To switch the neutral together with three phases, its contact bridge rides in a carrier joined to the phases' carrier. Datum: middle of the neutral pole, at the back of its housing; the carrier is drawn open.
- It moves 5.4 back to close, in a guide 8.7 wide, beside arcs. Housing ceiling z 30.5, end wall x 10.5.
- Bridge: copper, 26 long in y, 8 x 2, back face z 14. Ears make it 10 wide from y ±4.2 to ±7.2. It is put in from the side.
- A spring in front of it, 7 outside, 5.4 inside and 9 long, presses with 14 N open and 18 N closed.
- The phases' carrier ends at x -13.5. It has two 3.6 holes, 5.5 deep, at z 14.9 and 24.3. Between them a slot, z 19.05 to 21, has a catch ledge 3.25 inside.
- The two are joined by hand pressure, once, and must not part in 6,000 cycles.
- 40,000 a year.

The carrier holds a live bridge near an arc and has to stay stiff, so it is moulded in flame-retardant, glass-filled polyamide.

Its bar is 8 thick, so it fits between the bridge's ears with 0.2 on each side. The window is 8.5 wide, with a 10.5 step higher up. The bridge goes in lifted by 5, ears through the step, then drops and is trapped. A pip centres the spring. A 4 wide spine in front stiffens the bar, and a small rest on it stops 0.2 from the ceiling to keep the open carrier level.

The spring's 18 N acts 13.5 from the joint. Two pressed spigots, 9.4 apart, take this as 18 x 13.5/9.4 = 26 N each.

A barbed arm between them stops the joint creeping apart. Slots run 6.5 into the bar beside the arm and make it about 10 long. Bending by 0.5 then strains it 1.5 x 1.2 x 0.5/10² = 0.9 %. Without the slots it would be 3.4 long and break.

CAD program (build123d, mm):

```python
"""Neutral carrier."""

import math
from build123d import *

DRAFT = 0.5
WALL = 2
BLEND, ROOT = 0.8, 0.5  # radii of a moulding's inside corners, and at the foot of its ribs and bosses
TIGHT = 0.04
LEAD_IN = 0.4  # chamfer of a pin or peg that is pressed in
NEUTRAL_W = 27
WAIST_DEPTH = 32.5
WAIST_CEILING = WAIST_DEPTH - WALL
NEUTRAL_CHAMBER_W = 21
CAGE_Z = 2.5
CAGE_FLOOR = 3.5
COPPER_T, COPPER_W = 2, 8
CONTACT_Z = CAGE_Z + CAGE_FLOOR
CONTACT_W = 10
TIP_T = 1
CONTACT_GAP = 4  # at each of a pole's two breaks
BRIDGE_LIFT = 5
BRIDGE_Z = CONTACT_Z + COPPER_T + 2 * TIP_T + CONTACT_GAP
CARRIER_T, CARRIER_FOOT, CARRIER_TOP, CARRIER_END_PLAY = 8, 11.6, 27.6, 0.4
SPINE_T = 4
SPINE_TOP = 29.6
SPINE_INSET = 1
CARRIER_REST_W, CARRIER_REST_TOP = 2, WAIST_CEILING - 0.2  # a rest at the free end keeps the open carrier level
NEUTRAL_END_POCKET = 3.2
SPIGOT_D = 3.6
SPIGOT_L = 5
SPIGOT_ZS = (14.9, 24.3)
SPIGOT_POCKET_X, SPIGOT_POCKET = 4.6, (5.4, 3)  # behind each spigot
CATCH_Z, CATCH_T, CATCH_ROOT, CATCH_REACH, CATCH_BARB = 19.1, 1.2, 6.5, 3.4, 0.5  # arm that clips the neutral carrier on
PIP_D = 4
PIP_H = 0.8
CONTACT_SPRING = (7, 0.8, 5, 13, 9)  # 14 N at first touch, 18 N closed; the peak of 2.5 kA lifts a bridge with 11 N
CUT = Mode.SUBTRACT
SIDES = (-1, 1)


def stand(outline, places, start, end, mode, draft, edge=0, blend=0, root=0):
    """An outline of the XY plane, extruded at each place from start to end, forward or backward.

    Edge rounds its far edges, blend its sides' edges with them, and root flares its foot.
    """
    with BuildPart(mode=Mode.PRIVATE) as feature:
        extrude(outline, amount=abs(end - start), taper=draft)
        if edge:
            fillet(feature.edges().group_by(Axis.Z)[-1], edge)
        if blend:
            fillet(feature.edges() - feature.edges().group_by(Axis.Z)[0], blend)
        if root:
            size = outline.bounding_box().size
            Box(size.X + 4 * root, size.Y + 4 * root, root, align=(Align.CENTER, Align.CENTER, Align.MAX))
            fillet(feature.faces().filter_by(Plane.XY).sort_by(Axis.Z)[1].inner_wires().edges(), root)
            split(bisect_by=Plane.XY)
    add([Location((x, y, start), (0 if end > start else 180, 0, 0)) * feature.part for x, y in places], mode=mode)


def pad(places, width, height, start, end, mode=Mode.ADD, draft=DRAFT, corner=0, **radii):
    """A rectangle at each place, extruded along Z."""
    with BuildSketch() as outline:
        if corner:
            RectangleRounded(width, height, corner)
        else:
            Rectangle(width, height)
    stand(outline.sketch, places, start, end, mode, draft, **radii)


def boss(places, diameter, start, end, mode=Mode.ADD, draft=DRAFT, **radii):
    """A circle at each place, extruded along Z."""
    with BuildSketch() as outline:
        Circle(diameter / 2)
    stand(outline.sketch, places, start, end, mode, draft, **radii)


def rib_y(points, ys, width, mode=Mode.ADD):
    """An outline of (x, z) points, extruded along Y and centred on each y."""
    with BuildSketch(*[Plane.XZ.offset(width / 2 - y) for y in ys]) as outline:
        Polygon(*points, align=None)
    extrude(outline.sketch, amount=width, dir=(0, 1, 0), mode=mode)


def cross_window(places, width, height, start, end, corner):
    """A rounded rectangle at each (x, z), cut along Y."""
    with BuildSketch(Plane.XZ.offset(-start)) as outline:
        with Locations(*places):
            RectangleRounded(width, height, corner)
    extrude(outline.sketch, amount=start - end, mode=CUT)


def carrier_pockets(places, width, height):
    """Cores a carrier from both sides, at each (x, z)."""
    for way in SIDES:
        cross_window(places, width, height, way * CARRIER_T / 2, way * WALL / 2, BLEND)


def carrier_bar(start, end, poles, free_end, cored, spines):
    """A bar with a stepped window for each bridge, cored so far from its free end. Each spine runs from x to x."""
    spring_top, side = BRIDGE_Z + COPPER_T + CONTACT_SPRING[4], CARRIER_T / 2
    pad([((start + end) / 2, 0)], end - start, CARRIER_T, CARRIER_FOOT, CARRIER_TOP, draft=0)
    for left, right in spines:
        pad([((left + right) / 2, 0)], right - left, SPINE_T, CARRIER_TOP, SPINE_TOP, draft=0)
    pad([(free_end - math.copysign(SPINE_INSET + CARRIER_REST_W / 2, free_end), 0)], CARRIER_REST_W, SPINE_T, SPINE_TOP, CARRIER_REST_TOP, draft=0)
    cross_window([(x, (BRIDGE_Z + spring_top) / 2) for x in poles], COPPER_W + 0.5, spring_top - BRIDGE_Z, -side, side, 0.3)
    cross_window([(x, BRIDGE_Z + BRIDGE_LIFT + COPPER_T / 2) for x in poles], CONTACT_W + 0.5, COPPER_T + 0.6, -side, side, ROOT)
    boss([(x, 0) for x in poles], PIP_D + 0.2, spring_top, spring_top - PIP_H, draft=15)
    carrier_pockets([(free_end, (CARRIER_FOOT + CARRIER_TOP) / 2)], 2 * cored, CARRIER_TOP - CARRIER_FOOT - 2 * WALL)


start, end = -NEUTRAL_W / 2, NEUTRAL_CHAMBER_W / 2 - CARRIER_END_PLAY
barb, tip, top = start - CATCH_REACH, start - SPIGOT_L - 0.4, CATCH_Z + CATCH_T
with BuildPart() as carrier:
    carrier_bar(start, end, [0], end, NEUTRAL_END_POCKET, [(start, end - SPINE_INSET)])
    with BuildSketch(Plane.YZ.offset(start)):
        with Locations(*[(0, z) for z in SPIGOT_ZS]):
            Circle((SPIGOT_D + TIGHT) / 2)
    extrude(amount=-SPIGOT_L)
    chamfer(carrier.edges().group_by(Axis.X)[0], LEAD_IN)
    carrier_pockets([(start + SPIGOT_POCKET_X, z) for z in SPIGOT_ZS], *SPIGOT_POCKET)
    cross_window([(start, CATCH_Z - 0.6), (start, top + 0.6)], 2 * CATCH_ROOT, 1.2, -CARRIER_T / 2, CARRIER_T / 2, ROOT)
    rib_y([(start, CATCH_Z), (start, top), (tip, top), (tip, CATCH_Z + 0.3), (barb - 0.5, CATCH_Z - CATCH_BARB), (barb, CATCH_Z - CATCH_BARB), (barb, CATCH_Z)], [0], CARRIER_T)

result = carrier.part
```
